- Keeps a 4 mm cable off the turning parts where it crosses a lift gearbox.
- Datums: the lift shaft's axis, and the gearbox's middle plane, measured to the right.
- The cable's way is a 9.1 mm hole, rising 25° to the rear. Its axis lies 9.3 right of the middle plane and passes 15.4 above the shaft's axis.
- The hole breaks into a round chamber, 54 mm across and centred on the shaft, whose floor is at 14. The cable is bare for about 44 mm there.
- Turning in the chamber: a clutch flange 40 mm across, with its face at 7.5, and a magnet ring 20 mm across from 7.5 to 13. Both swing 88°, slowly.
- Two 1.2 mm sensor leads share the hole in front of the chamber.
- Greasy, dry inside. No load but the cable's own springiness.
- 50 a year.

The cable only needs a wall between itself and the clutch, so I use a piece of drawn 9 mm aluminium rod that slides into the hole already there. It is sawn to 50 mm, and two milling cuts finish it.

A groove 4.5 mm wide holds the cable and opens toward the chamber's floor, which is only 0.2 mm from the rod, so the cable can't get out. On the other side a flat, 1.2 mm off the rod's axis, faces the clutch. It lies at 8.1 from the middle plane and clears the flange by 0.6. Below, the rod clears the magnet ring by 15.4 - 4.5 - 10 = 0.9 mm.

The flat also leaves a gap in the hole through which the sensor leads pass. The web between groove and flat is 0.8 mm, enough for a cable that barely pushes. I mill the groove first, while the rod is still round behind it.

The front end reaches about 8.5 mm into the hole and is bonded there.

The model, in OpenSCAD:

```openscad
// Cable guard. The flat faces the clutch; the groove opens against the chamber's floor.
//
// The origin is on the rod's axis at its front end: z runs up the hole to the rear, x points left, to the clutch.
// GUARD_RUN gives the rod's two ends along the hole, from the point straight above the lift shaft's axis.

$fn = 96;

GUARD_D = 9;
GUARD_RUN = [-38, 12];
GUARD_FLAT = 1.2;
GUARD_WEB = 0.8;
GUARD_GROOVE = 4.5;

module guard() {
    linear_extrude(height = GUARD_RUN[1] - GUARD_RUN[0])
        difference() {
            circle(d = GUARD_D);
            translate([GUARD_FLAT, -GUARD_D])
                square([GUARD_D, 2 * GUARD_D]);
            translate([GUARD_FLAT - GUARD_WEB - GUARD_D, -GUARD_GROOVE / 2])
                square([GUARD_D, GUARD_GROOVE]);
        }
}

guard();
```
